- Job: the lit window in the chest of a toy robot. It spreads the light of two small LEDs and hides the board behind them.
- Datum: the torso's seam plane; x from the middle, z above the floor.
- Window in the ABS chest shell, symmetrical, as (x, z): (0, 141.8), (8.5, 143.5), (14.2, 150), (16.2, 158), (16.8, 166.3), (14.6, 167.2), (8.5, 164), (0, 163). This is its size 20 mm ahead of the datum; it widens forward by 1.2° on each side.
- The shell is 1.2 mm thick. On the middle line its outside lies 32.6 mm ahead of the datum at z 143, 31.5 at z 154, 27.6 at z 163 and 23.6 at z 169, and about 1 mm less at x 15.
- The lamp board's front face is 17.5 mm ahead of the datum, from z 142 to 158. The LEDs sit at x ±2.9, z 154.5.
- It goes in from behind, and a child must not be able to push or pick it out from the front.
- 100,000 a year, for indoor play.

Light has to pass, but the board should not show. I mould the lens in faintly tinted clear polystyrene, which can be cemented to ABS.

The pane follows the chest's curve and stands 0.3 mm proud of it, with a gap of 0.4 to 0.7 mm to the window's edge, as both edges are drafted. A flange reaches about 1 mm past the window and lies against the inside of the shell. It holds the cement out of sight, and the lens cannot be pulled out forwards. Against a push inward only the cement holds it, so that must run all round: on about 100 mm by 1 mm, a push of 100 N means 1 N/mm², and a sound joint bears several times that.

Round dimples, 2.6 mm across, 0.35 deep and 3.3 apart, break up the image of the LEDs. But a 2.6 mm circle in a 3.3 mm square covers only 49% of it, and between the dimples the board and the LEDs would show through if the inside were smooth. So the mould's core is spark-eroded to about Ra 3 µm, and leaves the inside of the pane matt right to its edges. The board's face lies about 10 to 14 mm behind it, far enough to blur. Only the sides of the shallow pocket behind the pane stay smooth, for at 1.2° a texture would drag there. The pane is 1.55 mm thick, which leaves 1.2 under each dimple, the same as the flange.

Toward the top the chest curves back. The lens's corners there end on a flat 20.5 mm ahead of the datum, 3 mm clear of the board's face. Everything draws straight to front or back, so the mould needs no slides.

The part in build123d (millimetres):

```python
"""Chest lens, drawn face up.

x (u) runs across, y (v) is the height above the floor, which the brief calls z,
and z (w) is the distance ahead of the torso's seam plane, here called the parting plane.
"""

import math
from bisect import bisect
from functools import cache
from itertools import accumulate
from build123d import *

WALL = 1.2
DRAFT = 1.2
SEAM_DRAFT = 2
TOP = 40  # above every shell
S = "smooth"  # marks a point of an outline that a curve runs through; the others are corners


def both(half):
    """A symmetrical outline from its right half."""
    return (*half, *((-p[0], *p[1:]) for p in half[::-1] if p[0]))


DIMPLE_PITCH, DIMPLE_D, DIMPLE_DEEP, LENS_WALL, LENS_FLANGE = 3.3, 2.6, 0.35, 1.2, 1.3
COLLAR = ((128, 33, (29.5,), (2.5,)), (143, 36, (32.6,), (2.5,)), (154, 37, (31.5,), (2.7,)), (163, 37, (27.6,), (3.1,)), (169, 37, (23.6,), (3.5,)),
          (176, 36, (16.8,), (3.7,)), (182, 34, (9.4,), (3.5,)), (186, 32, (4,), (3.3,)))
LENS = both(((0, 141.8, S), (8.5, 143.5, S), (14.2, 150, S), (16.2, 158, S), (16.8, 166.3), (14.6, 167.2), (8.5, 164, S), (0, 163, S)))
LENS_FOOT = 20.5


def upright(rows, side=0):
    """Rungs from rows (v, half width, (depth of each half), (fullness of each half))."""
    return tuple((-half, v, half, v, depth[side], full[side]) for v, half, depth, full in rows)


def even(rungs, count):
    """Rungs at even steps, on curves that pass through the given ones and never overshoot them."""
    steps = [math.dist(a[:5], b[:5]) for a, b in zip(rungs, rungs[1:])]
    rates = [[(q - p) / h for p, q in zip(a, b)] for a, b, h in zip(rungs, rungs[1:], steps)]
    slopes = [rates[0], *([2 * p * q / (p + q) if p * q > 0 else 0 for p, q in zip(a, b)] for a, b in zip(rates, rates[1:])), rates[-1]]
    marks, out = [0, *accumulate(steps)], []
    for i in range(count):
        s = i * marks[-1] / (count - 1)
        k = min(bisect(marks, s), len(steps)) - 1
        t, h = (s - marks[k]) / steps[k], steps[k]
        out.append([(1 + 2 * t) * (1 - t) ** 2 * a + t * (1 - t) ** 2 * h * p + t * t * (3 - 2 * t) * b + t * t * (t - 1) * h * q
                    for a, b, p, q in zip(rungs[k], rungs[k + 1], slopes[k], slopes[k + 1])])
    return out


def arch(rung, slope, count=16):
    """Even points on the arch over a rung, and its two end directions. Its sides lean in by slope."""
    u0, v0, u1, v1, high, full = rung
    half = math.hypot(u1 - u0, v1 - v0) / 2
    lean = min(slope * high, 0.5 * half)
    turns = [k * math.pi / 200 for k in range(201)]
    rise = [math.sin(t) ** (2 / full) if 0 < k < 200 else 0 for k, t in enumerate(turns)]
    fine = [(-(half - lean * r) * math.copysign(abs(math.cos(t)) ** (2 / full), math.cos(t)), high * r) for t, r in zip(turns, rise)]
    run = [0, *accumulate(map(math.dist, fine, fine[1:]))]
    middle, along, points = Vector(u0 + u1, v0 + v1) / 2, Vector(u1 - u0, v1 - v0).normalized(), []
    for k in range(count + 1):
        i = min(bisect(run, s := run[-1] * k / count), 200) - 1
        a, w = (p + (q - p) * (s - run[i]) / (run[i + 1] - run[i]) for p, q in zip(fine[i], fine[i + 1]))
        points.append(middle + along * a + Vector(0, 0, w))
    tilt = max(lean / high, 0.8 * (points[1] - points[0]).dot(along) / points[1].Z * (full < 1.9))
    return points, [Vector(along.X * tilt, along.Y * tilt, way).normalized() for way in (1, -1)]


@cache
def hump(rungs, grow=0.0, count=22):
    """A smooth solid on the parting plane, lofted through arches over rungs (u0, v0, u1, v1, height, fullness).
    Fullness 2 is an ellipse, 1.5 pointed, 4 nearly square. grow moves its surface outward."""
    rungs = even(rungs, count)
    near = [(max(i - 1, 0), min(i + 1, count - 1)) for i in range(count)]
    arches = []
    for rung, (i, k) in zip(rungs, near):
        along = Vector(rung[2] - rung[0], rung[3] - rung[1]).normalized()
        rims = [Vector(rungs[k][e] - rungs[i][e], rungs[k][e + 1] - rungs[i][e + 1]).normalized() for e in (0, 2)]
        arches.append(arch(rung, math.tan(math.radians(SEAM_DRAFT)) / max(min(abs(along.cross(r).Z) for r in rims), 0.25)))
    edges, last = [], len(arches[0][0]) - 1
    for n, ((points, ways), (i, k)) in enumerate(zip(arches, near)):
        rounds = [ways[0], *(b - a for a, b in zip(points, points[2:])), ways[1]]
        normals = [r.cross(b - a).normalized() for r, a, b in zip(rounds, arches[i][0], arches[k][0])]
        moved = [p + d * math.copysign(1, normals[last // 2].Z) * grow for p, d in zip(points, normals)]
        moved[0], moved[-1] = (Vector(p.X, p.Y) for p in (moved[0], moved[-1]))
        if n in (0, count - 1):  # the two ends stay flat
            square = (points[-1] - points[0]).cross(Vector(0, 0, 1)).normalized()
            level = sum(p.dot(square) for p in moved) / len(moved)
            moved = [p + square * (level - p.dot(square)) for p in moved]
        ends = ways[0] * (moved[1] - moved[0]).length, ways[1] * (moved[-1] - moved[-2]).length
        edges.append(Edge.make_spline(moved, ends, parameters=list(range(last + 1)), scale=False))
    top = Shell.make_loft([Wire([e]) for e in edges]).faces()[0]
    borders = top.edges().sort_by(lambda e: (e @ 0.5).Z)
    chords = [Edge.make_line(e @ 0, e @ 1) for e in borders[2:]]
    caps = [Face(Wire([e, chord])) for e, chord in zip(borders[2:], chords)]
    return Solid(Shell([top, *caps, Face(Wire([*borders[:2], *chords]))])).fix()


def loop(outline, w, grow=0.0):
    """The closed wire of an outline at height w, moved outward by grow."""
    flat = [Vector(p[0], p[1], w) for p in outline]
    turn = math.copysign(1, sum(a.cross(b).Z for a, b in zip(flat, flat[1:] + flat[:1])))
    out = [(b - a).normalized().cross(Vector(0, 0, turn)) for a, b in zip(flat, flat[1:] + flat[:1])]
    points = [p + (out[k - 1] + out[k]) * (grow / (1 + out[k - 1].dot(out[k]))) for k, p in enumerate(flat)]
    corners, edges = [k for k, p in enumerate(outline) if len(p) == 2], []
    for a, b in zip(corners, corners[1:] + [corners[0] + len(flat)]):
        run = [k % len(flat) for k in range(a, b + 1)]
        marks = [0, *accumulate((flat[j] - flat[i]).length for i, j in zip(run, run[1:]))]
        edges.append(Edge.make_spline([points[k] for k in run], parameters=marks) if b - a > 1 else Edge.make_line(points[run[0]], points[run[1]]))
    return Wire(edges)


def prism(outline, w0=-1.0, w1=TOP, draft=DRAFT, grow=0.0, true=None):
    """An outline drawn out from w0 to w1. It narrows upward by draft, and has its true size at w0 or at true."""
    slope, true = math.tan(math.radians(draft)), max(w0, 0) if true is None else true
    return Solid.make_loft([loop(outline, w, grow - slope * (w - true)) for w in (w0, w1)], ruled=True)


def surface(solid, u, v):
    """Where a solid's top lies over (u, v), and its normal there."""
    return max(solid.find_intersection_points(Axis((u, v, TOP), (0, 0, -1))), key=lambda hit: hit[0].Z)


def dimples(solid, places, d, deep):
    """Balls that sink round dimples into a solid's top."""
    radius = (d * d / 4 + deep * deep) / (2 * deep)
    hits = [surface(solid, *at) for at in places]
    return [Solid.make_sphere(radius, Plane(p + n * (radius - deep), x_dir=n, z_dir=n.cross(Vector(0, 1, 0)))) for p, n in hits]


def join(*solids):
    add(list(solids), clean=False)


def cut(*solids):
    add(list(solids), clean=False, mode=Mode.SUBTRACT)


def inside(outline, u, v, margin):
    face = Face(loop(outline, 0))
    return face.is_inside((u, v, 0)) and face.outer_wire().distance_to((u, v, 0)) > margin


def lens_skin(rungs, outline, foot, proud, vee=0.0):
    """A dimpled pane that fills a window, on a flange that lies against the shell's inside."""
    low = min(p[1] for p in outline)
    grid = [((i + 0.5) * DIMPLE_PITCH, low + (k + 0.8 + vee * abs(i + 0.5)) * DIMPLE_PITCH) for i in range(-5, 5) for k in range(8)]
    with BuildPart() as skin:
        join(hump(rungs, proud) & prism(outline, foot, grow=-0.2, true=20))
        cut(*dimples(hump(rungs, proud), [at for at in grid if inside(outline, *at, DIMPLE_D / 2 + 0.45)], DIMPLE_D, DIMPLE_DEEP))
        join(hump(rungs, -WALL) & prism(outline, foot, grow=LENS_FLANGE, true=20))
    return skin.part


def lens_room(rungs, outline, proud):
    with BuildPart() as room:
        join(hump(rungs, -WALL - LENS_WALL))
        join(hump(rungs, proud - LENS_WALL - DIMPLE_DEEP) & prism(outline, grow=-0.3 - LENS_WALL, true=20))
    return room.part


@cache
def chest_lens_skin():
    return lens_skin(upright(COLLAR), LENS, LENS_FOOT, 0.3)


def chest_lens_room():
    return lens_room(upright(COLLAR), LENS, 0.3)


skin = chest_lens_skin()
room = chest_lens_room()  # formed by the mould's core, whose texture of Ra 3 µm makes the inside matt
mirrored = False

with BuildPart() as shell:
    join(skin)
    cut(room)
    if mirrored:
        mirror(about=Plane.YZ, mode=Mode.REPLACE)

result = shell.part
```
